When the door of a film or foil dispenser shuts, something soft must press the sheet on its rail along the whole width, so that it stays taut for the cut and its tail doesn't slip back inside. The part hangs from a rib on the door whose flat underside is 8.7 mm above the rail; measured back from the case's front, the rib ends at 9 mm, the rail's flat top at 6 mm, and free room at 15 mm, but behind the rib a slider passes 0.4 mm above the underside's level. Sheets up to 305 mm wide may lie anywhere within 310 mm, the door's cheeks stand 367.6 mm apart, the material touches food wrap in a kitchen, and two per dispenser make 200,000 a year.

A soft, constant section suits extrusion, cut to 360 mm, which covers the sheet wherever it lies. Food-grade EPDM of 50 Shore A stands steam and washing-up liquid.

The section is a hook. Its flat foot, 2 mm thick, is taped under the rib from 5 mm back. A 2 mm leg drops at the rib's rear edge, and from its knee a toe about 1.2 mm thick slopes forward and down to the rail. The long thin toe keeps the pressure gentle.

Standing free, the lip is 9.54 mm high, since rounding takes 0.16 mm off the toe's tip, so the 8.7 mm gap bends it by 0.84 mm, and the tape's thickness adds a little. I estimate about 3 N over the length, still to be tested.

The toe points outward: a sheet drawn out drags it along, while a tail slipping back pushes against it and tightens the grip.

CAD program (OpenSCAD, mm):

```openscad
// Sheet lip. Its foot is taped under a rib of the flap. Its thin toe is drawn as it stands free; bent on the rail, it presses with about 3 N.

$fn = 96;

LIP_H = 8.7;
LIP_PRESS = 1;
LIP_WALL = 2;
LIP_KNEE = 5.6;
LIP_TIP = 5;
LIP_BACK = 10.6;
SKIN_L = 360;
FILLET = 0.4;

inner = LIP_BACK - LIP_WALL;
low = -LIP_H - LIP_PRESS;

// Rounds the outer and inner corners of a profile.
module rounded(r) {
    offset(r = r) offset(r = -2 * r) offset(delta = r) children();
}

module lip() {
    rotate([90, 0, 90])
        linear_extrude(SKIN_L, center = true)
            rounded(FILLET)
                polygon([
                    [LIP_TIP, 0], [LIP_BACK, 0], [LIP_BACK, -LIP_KNEE], [LIP_TIP, low], [LIP_TIP - 0.7, low + 1],
                    [inner, -LIP_KNEE], [inner, -LIP_WALL], [LIP_TIP, -LIP_WALL]
                ]);
}

lip();
```
